The door closes the battery bay in a toy robot's curved belly, flush with it, and may open only with a screwdriver; x runs rearward and z up from a plane 0.4 mm below the rim of the battery box. The opening reaches from x = -58.1 to 53.8 and is 24.6 mm wide, with shell 1.5 mm thick and free space above it at the rear, where ledges facing down at z = 0.25 start at x = 51.7, more than 5.6 mm from the centre line. The box is 95.5 × 21.9 mm inside, with 1.4 mm walls, and centred on x = 0; lips at its ends, from x = ±46.1 outward, reach down to z = 1. Four AAA cells, 10.5 mm across and 46 g together, lie lengthwise in it with axes at z = 5.6, 5.45 mm either side of the middle, and an M2 thread faces down at x = -53.5, z = 2; the door must bear a 30 N push from a finger and hold the cells in a fall of 850 mm.

A long, narrow door fails by bowing, so most of its shape is there to stiffen it. It is ABS, 111.3 × 24 mm, with a 1.5 mm wall that continues the belly.

Three long ribs, 1.1 mm thick, run between and beside the cells. The middle one can rise to z = 3.1, because the round cells leave room there. Four cross ribs end 0.1 mm below the cells. A finger's push is therefore soon passed on to the cells.

At the rear a tongue 10 mm wide reaches 6.5 mm past the door's end, over the shell. When falling cells bow the door, its ends draw inward, so a short tongue could slip out. The wall is thicker from the long ribs to the tongue. Beside the tongue, the door's end bears on the ledges.

One screw closes the front. A push-on washer above its boss keeps it in the door, so it can't be lost.

CAD program (CadQuery, mm):

```python
"""Battery door."""

import math
import cadquery as cq

WALL = 1.5
DRAFT = 1
CORE_DRAFT = 0.7  # on the cross ribs and the door's edges
PLAY = 0.1
PASS_D = 2.3
WELL_D = 4.3
TUBE_D = 6.6
HULL = [(-92, (20.6, 36.4), (26.4, 27.4), (25.2, -19.5), (22.6, -28.6), 3.8),
        (-50, (21, 34.1), (29.8, 24.3), (28, -17.5), (22, -28.6), 2.4),
        (15, (19.4, 27.5), (29, 18.8), (27, -14.3), (19, -26.3), 1.8),
        (76, (15.4, 18.9), (25, 11.1), (23, -9.2), (15.7, -19.8), 1.3)]
ROOF_CROWN, BELLY_CROWN, ROOF_BULGE, CHAMFER_BULGE = 0.9, 0.45, 0.12, 0.35
KEEL, KEEL_HALF = [(-29.3, -23), (-28.6, -32.3), (-25, -32.3), (-19.8, -31.7), (-18.7, -23)], 19.5


def toward(start, distance, angle):
    return start[0] + distance * math.cos(math.radians(angle)), start[1] + distance * math.sin(math.radians(angle))


BOX_AT = (4.5, -24.25)
BOX_SLOPE = 3.4
CELL_D = 10.5
CELL_Z = 5.6
DOOR_X = (-57.8, 53.5)
DOOR_W = 24
DOOR_SCREW_X = -53.5
DOOR_TONGUE = (10, 6.5)
DOOR_TONGUE_Z = (0.3, 1.1, 2.4)  # its underside at the root and at the tip, and its top; it stays behind the shells when a fall throws the cells on the door
DOOR_PAD = (41.5, 0.15)  # start and top of the thicker wall that ties the long ribs to the tongue, under the box's end
DOOR_RIBS, DOOR_BOSS_TOP, DOOR_SEAT = (-38, -14, 12, 36), 1.5, 0.2
DOOR_SPINES, SPINE_L, RIB_T = [(0, 3.1), (10.2, 2)], 89, 1.1  # place and top of the long ribs between and beside the cells


def inset(points, by):
    """A closed outline moved inward."""
    turn = math.copysign(1, sum(a[0] * b[1] - a[1] * b[0] for a, b in zip(points, points[1:] + points[:1])))
    out = []
    for a, b, c in zip(points[-1:] + points[:-1], points, points[1:] + points[:1]):
        m, n = (cq.Vector(p[1] - q[1], q[0] - p[0]).normalized() * turn for p, q in ((a, b), (b, c)))
        corner = cq.Vector(b[0], b[1]) + (m + n) * (by / (1 + m.dot(n)))
        out.append((corner.x, corner.y))
    return out


def outline(points, z=0):
    return cq.Wire.makePolygon([cq.Vector(x, y, z) for x, y in points], close=True)


def rise(height, angle):
    return abs(height) * math.tan(math.radians(angle))


def drafted(points, z0, z1, draft=DRAFT):
    """An outline at z0, drawn to z1 with draft."""
    sections = [outline(points, z0), outline(inset(points, rise(z1 - z0, draft)), z1)]
    return cq.Workplane(obj=cq.Solid.makeLoft(sections, True))


def post(x, d, root, tip, draft=CORE_DRAFT):
    """A round post, or the pin that cores a hole; d is at its tip."""
    return (
        cq.Workplane("XZ", origin=(x, 0, 0))
        .polyline([(0, root), (d / 2 + rise(tip - root, draft), root), (d / 2, tip), (0, tip)])
        .close()
        .revolve(360, (0, 0, 0), (0, 1, 0))
    )


def rectangle(x0, x1, y0, y1):
    return [(x0, y0), (x1, y0), (x1, y1), (x0, y1)]


BOX_PLANE = cq.Plane(
    origin=(*BOX_AT, 0),
    xDir=(*toward((0, 0), 1, BOX_SLOPE), 0),
    normal=(*toward((0, 0), 1, 90 + BOX_SLOPE), 0),
)


def trunk(wall):
    """The body's half, lofted through its eight-sided sections and set in by a wall."""
    sections = []
    for x, roof, shoulder, hip, belly, bulge in HULL:
        corners = inset([(-4, roof[1] + ROOF_CROWN * 1.1), roof, shoulder, hip, belly, (-4, belly[1] - BELLY_CROWN * 1.2)], wall)
        start, roof, shoulder, hip, belly, end = [(y, z) for z, y in corners]
        sections.append(
            cq.Workplane("YZ", origin=(x, 0, 0))
            .moveTo(*start)
            .sagittaArc(roof, -ROOF_BULGE)
            .sagittaArc(shoulder, -CHAMFER_BULGE)
            .sagittaArc(hip, -bulge)
            .lineTo(*belly)
            .lineTo(*end)
            .close()
            .val()
        )
    return cq.Workplane(obj=cq.Solid.makeLoft(sections))


def hull(wall=0.0):
    """The outside of a body half, in the box's coordinates; with a wall, the room inside it."""
    form = (
        trunk(wall)
        .intersect(cq.Workplane("XY").box(200, 120, 40, centered=(True, True, False)))
        .union(drafted(inset(KEEL, wall), 0, KEEL_HALF - wall))
    )
    return cq.Workplane(obj=form.val().moved(cq.Location(BOX_PLANE).inverse))


(front, rear), (wide, reach), (root, tip, back), (pad, pad_top) = DOOR_X, DOOR_TONGUE, DOOR_TONGUE_Z, DOOR_PAD

room = hull(WALL)
for y, top in DOOR_SPINES:
    room = room.cut(drafted(rectangle(-SPINE_L / 2, SPINE_L / 2, -y - RIB_T / 2, -y + RIB_T / 2), top, -8, -0.5))
room = room.cut(drafted(rectangle(pad, rear + 1, -DOOR_W, DOOR_W), pad_top, -8, -0.5))

door = (
    hull()
    .cut(room)
    .intersect(drafted(rectangle(front, rear, -DOOR_W / 2, DOOR_W / 2), 3.5, -8, CORE_DRAFT))
    .mirror("XZ", union=True)
)
for x in DOOR_RIBS:  # keep the cells in their channels
    door = door.union(
        drafted(rectangle(x - RIB_T / 2, x + RIB_T / 2, -DOOR_SPINES[1][0], DOOR_SPINES[1][0]), -1.8, CELL_Z - CELL_D / 2 - PLAY, CORE_DRAFT)
    )

tongue = (
    cq.Workplane("XZ")
    .polyline([(rear - 4, -0.5), (rear - 0.1, -0.5), (rear - 0.1, root), (rear + reach - 0.5, tip - 0.35), (rear + reach, tip), (rear + reach, back), (rear - 1, back)])
    .close()
    .extrude(wide / 2, both=True)
)
door = (
    door.union(tongue)
    .union(post(DOOR_SCREW_X, TUBE_D, -0.5, DOOR_BOSS_TOP, DRAFT))
    .cut(post(DOOR_SCREW_X, WELL_D, -2, DOOR_SEAT, DRAFT))
    .cut(post(DOOR_SCREW_X, PASS_D, 0, DOOR_BOSS_TOP, 0))
)

result = door
```
